A robot vacuum's left drive unit is put in from below and swings on two 6 mm trunnions; this part closes the opening behind the wheel and holds the trunnions up in their half bearings in the chassis. From the robot's centre on the floor, their axis runs along y at x -59, z 20, with the trunnions at y 67 to 71.4 and 100.6 to 105, in niches 12 mm long in x that run out to y 66.5 and 105.5; the unit's flat underside, at z 16 between them, dips by 5 degrees ahead of the axis. The belly's recess, z 13 to 15, is 0.3 mm larger all round than the outline (-40, 59), (-40, 68.3), (-51, 68.3), (-51, 114.6), (-57, 114.6), (-68, 107), (-79, 96), (-79, 82), (-89, 79), (-89, 68), (-79, 59), with corners rounded to 2.8 mm and holes for 2.9 mm tapping screws at (-84, 74), (-45, 63.6) and (-55.5, 109.8); the trunnions push forward with up to 14 N, and 50,000 a year are needed.

A plate that fills the recess and two posts under the trunnions do the whole job, and one ABS moulding gives both without slides.

The plate is 2 mm thick, so it lies flush with the belly and catches on nothing. Under the drive unit it ends at x -51. There, 8 mm ahead of the pivot, the unit's underside dips by 0.7 mm and still clears the plate by 0.3 mm. Only a narrow tongue beside the unit runs on to x -40, for the front screw.

Each post is 3.8 mm wide and 11.2 mm long at its foot, which fits its niche. It ends 0.05 mm below the trunnions' axis, so that the screws pull the plate home before the posts touch the chassis. A half-round seat of 6.2 mm leaves the 6 mm trunnion free to turn. The three screws are spread round the two bearings, and their heads are countersunk, since this face passes close over the floor.

The model, in CadQuery:

```python
"""Wheel cover left. Closes the opening behind the wheel; its two posts are the lower halves of the trunnion bearings."""

import cadquery as cq

WALL = 2
DRAFT = 1
BELLY_Z = 13
FLOOR_Z = BELLY_Z + WALL
AXLE_X = -14
WHEEL_R = 31
UNIT_Y = 86  # the motor's plane; the gear case halves meet here
PIVOT_BACK = 45
PIVOT_DOWN = 11
PIVOT_X, PIVOT_Z = AXLE_X - PIVOT_BACK, WHEEL_R - PIVOT_DOWN
CASE_HALF = 14.6
TRUNNION_D, TRUNNION_END = 6, 19
WHEEL_COVER = [(-40, 68.3), (-51, 68.3), (-51, 114.6), (-57, 114.6), (-68, 107), (-79, 96), (-79, 82), (-89, 79), (-89, 68), (-79, 59), (-40, 59)]
WHEEL_COVER_SCREWS = [(-84, 74), (-45, 63.6), (-55.5, 109.8)]

plate = (
    cq.Workplane("XY", origin=(0, 0, BELLY_Z))
    .polyline(WHEEL_COVER)
    .close()
    .extrude(WALL)
    .edges("|Z")
    .fillet(2.5)
)

post_y = (CASE_HALF + TRUNNION_END + 0.7) / 2
posts = (
    cq.Workplane("XY", origin=(PIVOT_X, UNIT_Y, FLOOR_Z - 0.5))
    .pushPoints([(0, post_y), (0, -post_y)])
    .rect(2 * 5.6, 2 * 1.9)
    .extrude(PIVOT_Z - 0.05 - (FLOOR_Z - 0.5), taper=DRAFT)
)

trunnions = (
    cq.Workplane("XZ", origin=(PIVOT_X, UNIT_Y, PIVOT_Z))
    .circle((TRUNNION_D + 0.2) / 2)
    .extrude(25, both=True)
)

cover = plate.union(posts).cut(trunnions)

# For 2.9 countersunk screws whose heads lie at BELLY_Z; y is flipped on the underside.
cover = (
    cover.faces("<Z")
    .workplane(origin=(0, 0, 0))
    .pushPoints([(x, -y) for x, y in WHEEL_COVER_SCREWS])
    .cskHole(3.2, 5.5, 90)
)

result = cover
```
